A strut is needed between the moving handle and the adjusting screw of locking clamp pliers. It carries 7.7 kN in compression. Origin on its front pin, x toward the tail, y toward the fixed handle.

- Front: 6 mm rivet, between cheeks 6.2 mm apart. The handle turns 73° about it; at full opening the link must stop against the handle's floor, about 9.5 mm from the pin. The floor runs into the cheeks in bends of 3 mm inside radius, which a square-edged link meets first: at 5 mm thick, 1.2 mm above the floor.
- Tail: centred at x = 68, pushing on a screw's flat end 8 mm across. Locked, the screw's axis lies 14° to 22° clockwise from x.
- The tail slides in a channel 10.5 mm wide inside, whose back is 6.9 mm from the screw's axis. The link leaves through a 5.5 mm slot, and the tail must not follow it.
- Locked, it rests on a sloping ramp near (35, -18).
- 100,000 a year; little oil.

Flat work with one pin hole suits a press tool: 5 mm C45 plate, blanked, its hole reamed to 6.2 mm, then hardened and nickel plated. At 5 mm it has 0.25 mm a side in the slot.

The tail is round, R6.7, which leaves 0.2 mm to the channel's back. On a flat screw end that radius would see about 2,800 MPa. The arc that touches when locked is therefore flattened to R15, centred 18° below the link's axis, and the pressure drops to about 1,870 MPa. That is still high. The screw is C45 too, and unhardened (yield strength about 490 MPa) its end would yield from about 820 MPa and take a groove. 1,870 MPa needs a yield strength of about 1,120 MPa, so the screw's end must be hardened as well as the link, both to at least 45 HRC. Even then the link may burnish the screw.

A 6 mm peg, half-sheared 2.5 mm out of one face in the same die, is what the slot holds back. It costs no extra piece.

A rounded hump reaches down to the ramp and stops the closing. The front corner reaches past the pin to stop the opening. The upper edge has a scallop of 6.5 mm radius.

The model, in OpenSCAD:

```openscad
// Toggle link.

$fn = 96;

FIXED_SHEET = 2.5;
LINK_T = 5;
SCREW_Y = 1.5;
BACK_Y = 10.9;
LINK_L = 68;
TAIL_R = BACK_Y - FIXED_SHEET - SCREW_Y - 0.2;
// the flatter arc of the tail that lies on the screw when locked
SEAT_R = 15;
SEAT_SINK = 0.15;
SEAT_ANGLE = -18;
// corners: x, y, fillet radius
LINK = [
    [-9.7, 6.7, 2], [-5.5, -7, 7],
    [24.5, -10.5, 4], [27.5, -18.5, 6], [37, -18.5, 6], [40, -10.5, 5],
    [LINK_L, 0.3 - TAIL_R, 0], [LINK_L, 1, 0]
];
SCALLOP_AT = [33.5, 7];
SCALLOP_R = 6.5;
// half-sheared peg that keeps the tail behind the handle's edges
PEG_D = 6;
PEG_H = 2.5;
LINK_RIVET_D = 6;
PIVOT_PLAY = 0.2;
TAIL_FILLET = 3;
SCALLOP_FILLET = 1;
EPS = 0.01;

function xy(c) = [c[0], c[1]];

function unit(v) = v / norm(v);

// Points of the arc that rounds corner p between its neighbours a and b.
function corner_arc(a, p, b, r) =
    let (
        u = unit(a - p),
        v = unit(b - p),
        half = acos(u * v) / 2,
        centre = p + unit(u + v) * r / sin(half),
        first = p + u * r / tan(half) - centre,
        start = atan2(first[1], first[0]),
        sweep = sign(cross(v, u)) * (180 - 2 * half),
        steps = ceil($fn * abs(sweep) / 360)
    )
    [for (i = [0 : steps])
        let (angle = start + sweep * i / steps)
        centre + r * [cos(angle), sin(angle)]];

module outline(corners) {
    n = len(corners);
    polygon([
        for (i = [0 : n - 1])
            let (p = xy(corners[i]), r = corners[i][2])
            each (r > 0
                ? corner_arc(xy(corners[(i + n - 1) % n]), p, xy(corners[(i + 1) % n]), r)
                : [p])
    ]);
}

module tail() {
    translate([LINK_L, 0])
        offset(r = TAIL_FILLET) offset(delta = -TAIL_FILLET)
            intersection() {
                circle(TAIL_R);
                rotate(SEAT_ANGLE)
                    translate([TAIL_R - SEAT_SINK - SEAT_R, 0])
                        circle(SEAT_R, $fn = 240);
            }
}

module link_blank() {
    // rounds the edges of the scallop
    offset(r = SCALLOP_FILLET) offset(delta = -SCALLOP_FILLET)
        difference() {
            // fills the corners between the link and its tail
            offset(r = -TAIL_FILLET) offset(delta = TAIL_FILLET)
                union() {
                    tail();
                    outline(LINK);
                }
            translate(SCALLOP_AT)
                circle(SCALLOP_R);
        }
}

module link() {
    difference() {
        linear_extrude(LINK_T, center = true)
            link_blank();
        cylinder(d = LINK_RIVET_D + PIVOT_PLAY, h = LINK_T + 2 * EPS, center = true);
    }
}

module peg() {
    translate([LINK_L, 0, LINK_T / 2 - EPS])
        cylinder(d = PEG_D, h = PEG_H + EPS);
}

module recess() {
    translate([LINK_L, 0, -LINK_T / 2 - EPS])
        cylinder(d = PEG_D, h = PEG_H + EPS);
}

difference() {
    union() {
        link();
        peg();
    }
    recess();
}
```
